- Holds a sealed ball bearing on a machine wall, in dust and splash. 100,000 a year, under 0.5 kg each.
- Heights are from the wall. Four M10 bolts on a 64 mm square; room 95 mm square.
- The bearing's outside is a 47 mm sphere, 17 mm wide, centred at 15 mm. It tilts 3° each way but must not creep round.
- Its inner ring is 29.6 mm across and reaches from 2.3 to 33.3 mm.
- The finished bearing goes in whole and can be replaced, without loose retaining parts.
- Grease enters it through two 1.2 mm holes at 19.7 mm, from an M6 nipple with a 5 mm thread and a 7 mm hexagon.
- A key reaches the shaft screws from the side at 29.3 mm.
- Loads: 6,650 N parallel to a flange side, never toward the nipple; 1,330 N along the shaft, both ways.

The shape is a flange, a boss and a socket, so I cast it in grey iron, parted at the back with 1.5° of draft. The socket is turned to 46.99 mm, a firm fit that stops creep. It closes to 44.4 mm in front and 45.8 mm behind, so it takes thrust both ways.

The bearing enters on edge through two cast slots, 20 mm wide and 51 mm across, and swings round. They end at the sphere's equator and lie on a diagonal, away from the load's peak.

A 2.5 mm groove centred at 19.5 mm feeds the grease holes through the tilt. The port sits lower, at 17.5 mm: it still opens into the groove, and its 9 mm spot face stays below the boss's rounded rim.

Pads are 11 mm high under the bolts, with 7 mm panels between them to save iron. The boss stops at 25.5 mm, which leaves the key free.

CAD program (FreeCAD, mm):

```python
"""Housing."""

import math
import FreeCAD as App
import Part
from FreeCAD import Vector

SIDE = 86
BOLT_SQUARE = 64  # UCF 204, JIS B 1559
BOLT_HOLE = 12
PAD_D = SIDE - BOLT_SQUARE
PAD_H = 11
PAD_ROUND = 1
PAD_FILLET = 1.5
PANEL_H = 7
PANEL_ROUND = 2
PANEL_INSET = 0.1
BOSS_D = 61.5
BOSS_H = 25.5
BOSS_ROUND = 2
BOSS_FILLET = 1.2
STEP_D = 52.5
STEP_Z = BOSS_H - 2
STEP_ROUND = 0.9
MOUTH_D = 44.4
REAR_D = 45.8  # lets the inner ring pass on edge
DRAFT = 1.5
SEAT_D = 47  # sphere of a 204 insert, ISO 9628
SEAT_GRIP = 0.01  # a firm J7 seat, matched to its insert by swivel torque; it holds the outer ring without a pin
SEAT_Z = 15
RECESS_D, RECESS_H = 56, 3.5
SLOT_D, SLOT_W, SLOT_ANGLE = 51, 20, 45  # loading slots under two pads, off the load line whichever side is up
SLOT_CORNER = 1.5
GROOVE_D, GROOVE_W, GROOVE_Z = 48.4, 2.5, 19.5  # grease groove
PORT_Z = 17.5
PORT_X = 29.5
PORT_SPOT = 9  # flat under the nipple
NIPPLE_D = 6


def lean(height, draft=DRAFT):
    """How far a drafted wall leans over that height."""
    return height * math.tan(math.radians(draft))


def radius(point):
    return math.hypot(point.x, point.y)


def points(edge):
    """Start, middle and end of an edge."""
    first, last = edge.ParameterRange
    return [edge.valueAt(t) for t in (first, (first + last) / 2, last)]


def outline(centres, r, z):
    """Wire at height z around circles of radius r, their centres given counterclockwise."""
    corners = [Vector(x, y, z) for x, y in centres]
    count = len(corners)
    along = [(corners[(i + 1) % count] - corners[i]).normalize() for i in range(count)]
    out = [Vector(d.y, -d.x, 0) for d in along]
    edges = []
    for i in range(count):
        j = (i + 1) % count
        start, end = corners[i] + out[i] * r, corners[j] + out[i] * r
        middle = corners[j] + (along[i] - along[j]).normalize() * r
        edges.append(Part.LineSegment(start, end).toShape())
        edges.append(Part.Arc(end, middle, corners[j] + out[j] * r).toShape())
    return Part.Wire(edges)


def drafted(centres, r, height):
    """Solid on that outline, with drafted walls."""
    return Part.makeLoft([outline(centres, r, 0), outline(centres, r - lean(height), height)], True, True)


def casting_body():
    """The outside of the casting: plate, four diagonal bolt pads and the boss with its stepped mouth."""
    corner = PAD_D / 2 + 1
    c = SIDE / 2 - PANEL_INSET - corner
    panel = drafted([(-c, -c), (c, -c), (c, c), (-c, c)], corner, PANEL_H)
    panel = panel.makeFillet(PANEL_ROUND, [e for e in panel.Edges if e.BoundBox.ZMin > PANEL_H - 0.01])
    b = BOLT_SQUARE / 2
    pads = [drafted([(-b, -s * b), (b, s * b)], PAD_D / 2, PAD_H) for s in (1, -1)]
    boss = Part.makeCone(BOSS_D / 2, BOSS_D / 2 - lean(BOSS_H), BOSS_H)
    body = panel.multiFuse(pads + [boss]).removeSplitter()

    def on_boss(edge):
        return all(abs(radius(p) + lean(p.z) - BOSS_D / 2) < 0.01 for p in points(edge))

    def level(z):
        return [e for e in body.Edges if all(abs(p.z - z) < 0.01 for p in points(e))]

    def diagonal(edge):
        start, _, end = points(edge)
        return abs(abs(end.x - start.x) - abs(end.y - start.y)) < 0.01

    body = body.makeFillet(PAD_ROUND, [e for e in level(PAD_H) if not on_boss(e)])
    body = body.makeFillet(PAD_FILLET, [e for e in level(PANEL_H) if diagonal(e) and not on_boss(e)])
    body = body.makeFillet(BOSS_FILLET, [e for e in body.Edges if on_boss(e) and 1 < e.CenterOfMass.z < PAD_H + 1])
    body = body.makeFillet(BOSS_ROUND, level(BOSS_H))
    depth = BOSS_H - STEP_Z
    body = body.cut(Part.makeCone(STEP_D / 2 - lean(depth, 2 * DRAFT), STEP_D / 2, depth, Vector(0, 0, STEP_Z)))
    rim = [e for e in level(BOSS_H) if radius(points(e)[0]) < STEP_D / 2 + 0.01]
    return body.makeFillet(STEP_ROUND, level(STEP_Z) + rim)


def slot_outline(z):
    """Both loading slots at height z, lying along x: a disc cut to a band, with rounded corners."""
    r = SLOT_CORNER - lean(z)
    end = SLOT_D / 2 - lean(z)
    y = SLOT_W / 2 - SLOT_CORNER
    x = math.sqrt((SLOT_D / 2 - SLOT_CORNER) ** 2 - y ** 2)
    centre = Vector(x, y, 0)
    outward = Vector(x, y, 0).normalize()
    a = centre + outward * r
    m = centre + (outward + Vector(0, 1, 0)).normalize() * r
    b = centre + Vector(0, r, 0)

    def at(p, sx, sy):
        return Vector(sx * p.x, sy * p.y, z)

    curves = []
    for s in (1, -1):
        curves += [
            Part.Arc(at(a, s, -s), Vector(s * end, 0, z), at(a, s, s)),
            Part.Arc(at(a, s, s), at(m, s, s), at(b, s, s)),
            Part.LineSegment(at(b, s, s), at(b, -s, s)),
            Part.Arc(at(b, -s, s), at(m, -s, s), at(a, -s, s)),
        ]
    return Part.Wire([curve.toShape() for curve in curves])


def rear_opening():
    """The cast recess in the back, and the two slots through which the insert goes in edgewise; they end at the seat's equator."""
    slots = Part.makeLoft([slot_outline(0), slot_outline(SEAT_Z)], True, True)
    slots = slots.makeFillet(1, [e for e in slots.Edges if e.BoundBox.ZMin > SEAT_Z - 0.01])
    slots = slots.rotated(Vector(0, 0, 0), Vector(0, 0, 1), SLOT_ANGLE)
    recess = Part.makeCone(RECESS_D / 2, RECESS_D / 2 - lean(RECESS_H, 2 * DRAFT), RECESS_H)
    recess = recess.makeFillet(1.5, [e for e in recess.Edges if e.BoundBox.ZMin > RECESS_H - 0.1])
    return slots.fuse(recess).removeSplitter()


body, opening = casting_body(), rear_opening()
housing = body.cut(opening)

# both mouths, spherical seat and grease groove
seat = Part.makeSphere((SEAT_D - SEAT_GRIP) / 2, Vector(0, 0, SEAT_Z))
mouth = Part.makeCylinder(MOUTH_D / 2, BOSS_H)
rear = Part.makeCylinder(REAR_D / 2, SEAT_Z)
groove = Part.makeCylinder(GROOVE_D / 2, GROOVE_W, Vector(0, 0, GROOVE_Z - GROOVE_W / 2))
housing = housing.cut(seat.multiFuse([mouth, rear, groove]).removeSplitter())

for x in (-BOLT_SQUARE / 2, BOLT_SQUARE / 2):
    for y in (-BOLT_SQUARE / 2, BOLT_SQUARE / 2):
        housing = housing.cut(Part.makeCylinder(BOLT_HOLE / 2, BOSS_H, Vector(x, y, 0)))

# grease port
spot = Part.makeCylinder(PORT_SPOT / 2, 2, Vector(PORT_X, 0, PORT_Z), Vector(1, 0, 0))
nipple = Part.makeCylinder(NIPPLE_D / 2, PORT_X - MOUTH_D / 2, Vector(MOUTH_D / 2, 0, PORT_Z), Vector(1, 0, 0))
housing = housing.cut(spot).cut(nipple)

result = housing.removeSplitter()
Part.show(result)
```
